A sprue picker on an injection press is turned by hand on its foot when moulds are changed. This part is the greased surface between foot and pedestal, and it also limits and indexes the turn. Positions are from the swivel axis.

- Below: the foot's flat flange, a 152 mm circle cut off at y = ±64, with M5 threads at x ±36, y ±54.
- Above: a pedestal flange of the same outline. Its 32 mm spigot passes down through the part.
- The pedestal carries a 10 mm stop pin at 38 mm radius, reaching 4.3 mm below its face. It starts on the +x axis and may travel 90° toward +y.
- A 6 mm index pin drops in at x = -66, y = 0 in the working position.
- About 32 kg rests on the part, with a tipping moment near 80 N m.
- Nothing may stand above the sliding face.
- 400 a year.

The part is flat and has to wear well under a greased aluminium flange, so I take S235 sheet, laser cut and blackened. A laser needs no tool at 400 a year and cuts the curved slot in the same pass as the outline.

The sheet is 4.76 mm thick. The stop pin reaches down 4.3 mm, so it stays clear of the foot. The outline follows the two flanges, which gives the tipping moment the widest base they allow.

The slot runs 90° at 38 mm radius and is 10.6 mm wide, 0.3 mm clear on each side of the pin. Its ends are the stops. The centre hole is 34 mm, so the spigot centres in the foot and not here.

Four M5 countersunk screws hold the plate. The countersinks are 11.8 mm wide and sink the heads 0.3 mm below the face. They are 3.15 mm deep, which leaves 1.6 mm of straight hole. The index hole is drilled to 6.5 mm for the 6 mm pin.

The model, in build123d:

```python
"""Swivel plate."""

import math
from build123d import *

X, Y, Z = Vector(1, 0, 0), Vector(0, 1, 0), Vector(0, 0, 1)
CUT = Mode.SUBTRACT
CLEAR = {3: 3.4, 4: 4.5, 5: 5.5, 6: 6.6, 8: 9, 10: 11, 16: 17.5}
FLANGE_R = 76
FLANGE_FLAT = 64
WEAR_T = 4.76
WEAR_SCREWS = [(x, y) for x in (-36, 36) for y in (-54, 54)]
SPIGOT_D = 32
STOP_R, STOP_D = 38, 10  # swivel stop pin
INDEX_X = -66
HOLES = []  # the hole table: every drilled, tapped or bored hole enters it as it is modelled


def outline(*corners):
    """A sketch through corners (u, v) or (u, v, radius)."""
    points, runs = [Vector(c[0], c[1]) for c in corners], []
    for k, corner in enumerate(corners):
        p = points[k]
        if len(corner) < 3 or not corner[2]:
            runs.append([p])
            continue
        a, b = (points[k - 1] - p).normalized(), (points[(k + 1) % len(points)] - p).normalized()
        half = math.acos(a.dot(b)) / 2
        back = corner[2] / math.tan(half)
        runs.append([p + a * back, p + (a + b).normalized() * corner[2] * (1 / math.sin(half) - 1), p + b * back])
    edges = []
    for run, following in zip(runs, runs[1:] + runs[:1]):
        if len(run) == 3:
            edges.append(Edge.make_three_point_arc(*run))
        if (following[0] - run[-1]).length > 1e-6:
            edges.append(Edge.make_line(run[-1], following[0]))
    return Face(Wire(edges))


def rect(u0, u1, v0, v1, r=0):
    return outline((u0, v0, r), (u1, v0, r), (u1, v1, r), (u0, v1, r))


def disc(d, u=0, v=0):
    return Face(Wire.make_circle(d / 2, Plane((u, v, 0))))


def polar(r, angle, centre=(0, 0)):
    return centre[0] + r * math.cos(math.radians(angle)), centre[1] + r * math.sin(math.radians(angle))


def arc_slot(r, start, sweep, width, centre=(0, 0)):
    with BuildSketch(mode=Mode.PRIVATE) as sketch:
        SlotArc(Edge.make_three_point_arc(*[polar(r, start + sweep * k / 2, centre) for k in range(3)]), width)
    return sketch.face()


def on(axis, level, sketch):
    """A sketch laid across an axis: its (u, v) are (y, z) across X, (x, z) across Y and (x, y) across Z."""
    plane = Plane.YZ.offset(level) if axis == X else Plane.XZ.offset(-level) if axis == Y else Plane.XY.offset(level)
    return sketch.moved(plane.location)


def pad(axis, start, end, sketch, mode=Mode.ADD):
    return extrude(on(axis, start, sketch), abs(end - start), dir=axis * math.copysign(1, end - start), mode=mode)


def spun(profile, at=(0, 0, 0), way=Z):
    """The solid of a closed profile of (diameter, distance) about an axis."""
    face = on(Y, 0, outline(*[(c[0] / 2, *c[1:]) for c in profile]))
    return Solid.revolve(face, 360, Axis.Z).moved(Plane(at, z_dir=way).location)


def sink(kind, points, way, profile, **sizes):
    HOLES.extend(dict(kind=kind, at=tuple(p), way=tuple(way), **sizes) for p in points)
    add([spun([(0, profile[0][1]), *profile], p, way) for p in points], mode=CUT)


def drilled(points, way, d, depth, blind=False, countersink=0):
    mouth = [(countersink, 0), (d, (countersink - d) / 2)] if countersink else [(d, 0)]
    sink("drill", points, way, [*mouth, (d, depth), (0, depth + 0.3 * d * blind)], d=d, depth=depth, blind=blind, countersink=countersink)


with BuildPart() as part:
    pad(Z, 0, WEAR_T, disc(2 * FLANGE_R) & rect(-99, 99, -FLANGE_FLAT, FLANGE_FLAT))
    pad(Z, 0, WEAR_T, disc(SPIGOT_D + 2), CUT)
    pad(Z, 0, WEAR_T, arc_slot(STOP_R, 0, 90, STOP_D + 0.6), CUT)
    drilled([(x, y, WEAR_T) for x, y in WEAR_SCREWS], -Z, CLEAR[5], WEAR_T, countersink=11.8)
    drilled([(INDEX_X, 0, WEAR_T)], -Z, 6.5, WEAR_T)

result = part.part
```
